The body of a four-rotor crop sprayer is a sandwich: two plates 45 mm apart, with the arm roots between them. This part is the upper plate. Positions are from the body's centre, x sideways and y rearward.

- Arms leave at 45, 135, 225 and 315°. Each has clamps at radii of 90 and 160 mm, with M4 threads 17.5 mm to either side of the arm's line.
- Posts with M3 threads stand at (±50, ±134) and (±138, ±50).
- Rotor thrust sends up to 1.5 kN along each arm into the plate.
- A flight controller's tray lies just below and must lift out with the plate in place. It reaches 61 mm from the centre along x and y.
- The cover around it is 291 mm square inside, its corner faces 184 mm from the centre.
- Outdoor use, rinsed daily. 300 a year; the shop cannot cut carbon sheet.

The plate ties four arm roots together and has to leave the middle open. With carbon sheet ruled out, I take 6061-T6 aluminium, 2 mm thick, laser-cut and anodised.

The outline is 288 mm square with 34 mm corner cuts, which stays inside the cover and still reaches the posts at 138 mm. The opening is 128 mm square, also with cut corners, so the tray passes with nearly 3 mm to spare on each side.

The corner cuts keep metal where the arms push: 21 mm remain between the opening and the nearest clamp hole. The plate is narrowest level with the centre, where 80 mm is left on each side of the opening. Two arms push across that section at 45°, so it carries 2 × 1500 × sin 45° = 2121 N, which gives 2121 / (2 × 80 × 2) = 6.6 MPa on average, far below the alloy's yield point of about 240 MPa. All inside and outside corners have a 10 mm radius.

Clamp holes are 4.5 mm and post holes 3.4 mm, which lets 24 screws find their threads.

CAD program (build123d, mm):

```python
"""Top plate."""

import math
from build123d import *

def sin(angle):
    return math.sin(math.radians(angle))


def cos(angle):
    return math.cos(math.radians(angle))


M3_CLEAR = 3.4
ARM_ANGLES = (45, 135, 225, 315)
TOP_PLATE_T = 2
PLATE_SIZE, PLATE_CORNER = 288, 34
HATCH_SIZE, HATCH_CORNER = 128, 34
CLAMP_RADII = (90, 160)
CLAMP_FOOT_Y = 17.5
ROOT_CLEAR = 4.5
SPACER_AT = (50, 134)
POST_AT = (138, 50)


def four(x, y):
    """A point and its three mirror images."""
    return [(x, y), (-x, y), (-x, -y), (x, -y)]


def octagon(size, corner, radius):
    with BuildSketch() as outline:
        Rectangle(size, size)
        chamfer(outline.vertices(), corner)
        fillet(outline.vertices(), radius)
    return outline.sketch


def turned(x, y, angle):
    return x * cos(angle) - y * sin(angle), x * sin(angle) + y * cos(angle)


ROOT_SCREWS = [turned(r, side * CLAMP_FOOT_Y, angle) for angle in ARM_ANGLES for r in CLAMP_RADII for side in (-1, 1)]
STAND_HOLES = four(*SPACER_AT) + four(*POST_AT)

with BuildPart() as plate:
    extrude(octagon(PLATE_SIZE, PLATE_CORNER, 10), TOP_PLATE_T)
    extrude(octagon(HATCH_SIZE, HATCH_CORNER, 10), TOP_PLATE_T, mode=Mode.SUBTRACT)
    with Locations(*ROOT_SCREWS):
        Hole(ROOT_CLEAR / 2)
    with Locations(*STAND_HOLES):
        Hole(M3_CLEAR / 2)

result = plate.part
```
